Lamps and a charge display poke out through our outdoor control panel, and water can run in round them. Please design something to stop it at the panel's back.

From the panel's middle, with u to the right and v upward as one faces its front: the display, 25.4 x 10.2, passes through a 26.2 x 11 window at (26, 8). Three lamps, 3 across, pass through 3.4 holes at u = 45, v = 5, 11.5 and 18; each has a collar, 3.8 across, that begins 1.1 behind the panel. A standoff, 4.2 across, rises from the back at (13, 18), and others stand at (57, 18) and (57, 5). Their board is 6.1 behind the panel and goes on last, carrying the display and the lamps. Below, a socket's frame reaches up to v = −1.5; to the left, a nut reaches u = 3. There's no clamping force to be had. One per robot, 100 a year.

With nothing to clamp it, the seal has to grip the parts that pass through it. Soft closed-cell foam, which doesn't soak up water, does that if its openings are undersize: 24.4 x 9.2 for the display, half a millimetre tight on each side, and 2.6 for the 3 mm lamps.

One piece serves all four openings. It is 42 x 24, centred at (29, 11.5), so it overlaps the panel's window and lamp holes by 3 mm or more. Its lower edge stays 1 mm above the socket's frame, and its right edge stops short of the two outer standoffs. The third standoff passes through a 4.2 hole.

The sheet is 1.5 thick, thin enough to stretch as the display is pushed in and well clear of the board. The lamps' collars press 0.4 into it, which soft foam takes easily. It is self-adhesive and laser-cut, and is stuck on before the board is fitted.

The part in CadQuery (millimetres):

```python
"""Display gasket. On the panel's back.

The origin is the panel's middle, seen from its front; the face at z = 1.5 carries the adhesive and lies against the panel.
"""

import cadquery as cq

DISPLAY_GASKET_W, DISPLAY_GASKET_H, DISPLAY_GASKET_T, DISPLAY_GASKET_AT = 42, 24, 1.5, (29, 11.5)
BAR_AT, BAR_W, BAR_H = (26, 8), 25.4, 10.2
LAMPS_AT = [(45, 5 + 6.5 * k) for k in range(3)]
DISPLAY_POSTS = [(13, 18), (57, 18), (57, 5)]
STANDOFF_D = 4.2

gasket = (
    cq.Workplane("XY")
    .center(*DISPLAY_GASKET_AT)
    .rect(DISPLAY_GASKET_W, DISPLAY_GASKET_H)
    .extrude(DISPLAY_GASKET_T)
    .edges("|Z")
    .fillet(2)
)

openings = (
    cq.Workplane("XY")
    .pushPoints([BAR_AT])
    .rect(BAR_W - 1, BAR_H - 1)
    .extrude(DISPLAY_GASKET_T)
    .pushPoints(LAMPS_AT)
    .circle(1.3)
    .extrude(DISPLAY_GASKET_T)
    .pushPoints(DISPLAY_POSTS[:1])
    .circle(STANDOFF_D / 2)
    .extrude(DISPLAY_GASKET_T)
)

result = gasket.cut(openings)
```
